Each knee brace between a gantry's leg and its bridge is cranked: a level tube at the leg, an upright one under the bridge, and between them the sloping member wanted here.

Requirements:
- Both neighbours are square tubes, 100 mm outside, in one vertical plane with this member.
- The axes meet the level tube's at (0, 0) and the upright's at 1,065 mm toward midspan and 1,439 mm up.
- Both joints are welded all round and must shut out rain.
- In a 30 m/s side wind the brace carries 7 kN from end to end. Because of the crank, this also bends the lower joint with 1.7 kN m.
- It stands outdoors, painted.

Bending at the lower joint governs, not thrust. A 100 x 100 x 4 mm square tube in S355 has a section modulus of about 45 cm³, so 1.7 kN m gives 38 MPa, and 7 kN over its 1,500 mm² adds 5 MPa. The outside size matches the neighbours, so the walls meet edge to edge.

The two joint points set a slope of 53.5° and a length of 1,790 mm along the axis. The member turns 53.5° from the level tube and 36.5° from the upright one. Each joint is cut on its bisector, 26.75° at the bottom and 18.25° at the top. Tubes of one size then show the same outline at the cut, and the weld runs round without a step or an open corner.

Two mitre cuts on the saw make the whole part. It has no holes, so once welded it lets no water in.

CAD program (CadQuery, mm):

```python
"""Brace slant, drawn upright: z runs along its axis from the lower joint at the origin, and x is the side that faces up and away from midspan once it leans in place."""

import math
import cadquery as cq


def tan(degrees):
    return math.tan(math.radians(degrees))


def cos(degrees):
    return math.cos(math.radians(degrees))


w, h, wall = 100, 100, 4
r = 2 * wall
BRACE_ANGLE = 53.5
BRACE_KNEE_X = 5640
BRACE_X = 4575

BRACE_SLANT_L = (BRACE_KNEE_X - BRACE_X) / cos(BRACE_ANGLE)
LOW_MITRE, HIGH_MITRE = BRACE_ANGLE / 2, (90 - BRACE_ANGLE) / 2
length = BRACE_SLANT_L
start = LOW_MITRE
end = -HIGH_MITRE

over = w
blank = cq.Workplane("XY").workplane(offset=-over)
bore = (
    blank.rect(w - 2 * wall, h - 2 * wall)
    .extrude(length + 2 * over)
    .edges("|Z")
    .fillet(r - wall)
)
bar = (
    blank.rect(w, h)
    .extrude(length + 2 * over)
    .edges("|Z")
    .fillet(r)
    .cut(bore)
)

# Side view of the bar between its two mitres
mitred = (
    cq.Workplane("XZ")
    .polyline([
        (-w, -w * tan(start)),
        (w, w * tan(start)),
        (w, length + w * tan(end)),
        (-w, length - w * tan(end)),
    ])
    .close()
    .extrude(h, both=True)
)

result = bar.intersect(mitred)
```
